Eight lead-acid blocks, each 151 x 65 x 94 mm and 2.45 kg, travel in a lift-out box in a pipe crawler; this is its lower half. They stand in two rows of four, and some come 1 mm over length. Heights are from the tub's underside. The bay is 140 mm wide and 615.6 mm long at the floor.

A hood with the carrying handles fits over the tub. Its end plates are 614 mm apart inside, its skirt hangs to 78, and M4 screws pass through each end 13 mm either side of the middle at 113.5. The front plate has a socket and a fuse from 26 mm off the middle outward; both plates have air slots from 92 to 112 beyond 55 mm, and gas notches from 125.5 up. The hood lifts everything. Make 60 a year.

The tub hangs from the hood, so the path from blocks to screws comes first. Blocks and tub weigh about 22 kg, or 55 N on each of the four M4 screws, which 1.5 mm stainless carries easily. I laser-cut one 304 blank and bend up sides and ends.

At 613.6 mm long it has 1 mm of play at each end of the bay. Inside, the four blocks leave 6.6 mm for soft pads, and still 2.6 mm if all are oversize. At 136 mm wide it clears the bay by 2 mm a side.

The walls rise to 90, which overlaps the hood's skirt by 12 mm and stays under the air slots. Only a 44 mm tab in the middle of each end goes on up, to 122. It passes between socket and fuse, takes the screws' press-in nuts in two 5.4 mm holes, and stops below the gas notches.

The model, in CadQuery:

```python
"""Battery tub. z = 0 is the ground under the crawler's wheels; the tub's underside lies at z = 22."""

import cadquery as cq

SIDES = (-1, 1)
CLINCH = {3: 4.2, 4: 5.4}
WALL = 2
SKIN = 1.5
BELLY = 20
ROOF = 152
FLOOR = BELLY + WALL
BATTERY_L = 617
TUB_L = BATTERY_L - 2 * SKIN - 0.4
TUB_W = 136
TUB_SIDE = 112
TUB_TAB = (44, 144)
BATTERY_SCREW_Y = 13
SOCKET_Z = 135.5


def bent(plane, t, half_width, top, depth):
    """Trough of sheet of thickness t, bent at radius t, reaching depth to both sides of the plane."""
    return (
        cq.Workplane(plane)
        .moveTo(-half_width, top)
        .lineTo(-half_width, FLOOR + 2 * t)
        .tangentArcPoint((2 * t, -2 * t))
        .lineTo(half_width - 2 * t, FLOOR)
        .tangentArcPoint((2 * t, 2 * t))
        .lineTo(half_width, top)
        .lineTo(half_width - t, top)
        .lineTo(half_width - t, FLOOR + 2 * t)
        .tangentArcPoint((-t, -t))
        .lineTo(-half_width + 2 * t, FLOOR + t)
        .tangentArcPoint((-t, t))
        .lineTo(-half_width + t, top)
        .close()
        .extrude(depth, both=True)
    )


half, end = TUB_W / 2, TUB_L / 2
tub = bent("YZ", SKIN, half, TUB_SIDE, end - 2 * SKIN).union(
    bent("XZ", SKIN, end, TUB_TAB[1], half - 2 * SKIN)
)

# each end rises in a tab, for the hood's screws
shoulder = half - TUB_TAB[0] / 2
shoulders = (
    cq.Workplane("YZ")
    .pushPoints([(s * (half - shoulder / 2), TUB_SIDE + ROOF / 2) for s in SIDES])
    .rect(shoulder, ROOF)
    .extrude(end, both=True)
)
screws = (
    cq.Workplane("YZ")
    .pushPoints([(s * BATTERY_SCREW_Y, SOCKET_Z) for s in SIDES])
    .circle(CLINCH[4] / 2)
    .extrude(end, both=True)
)

result = tub.cut(shoulders).cut(screws)
```
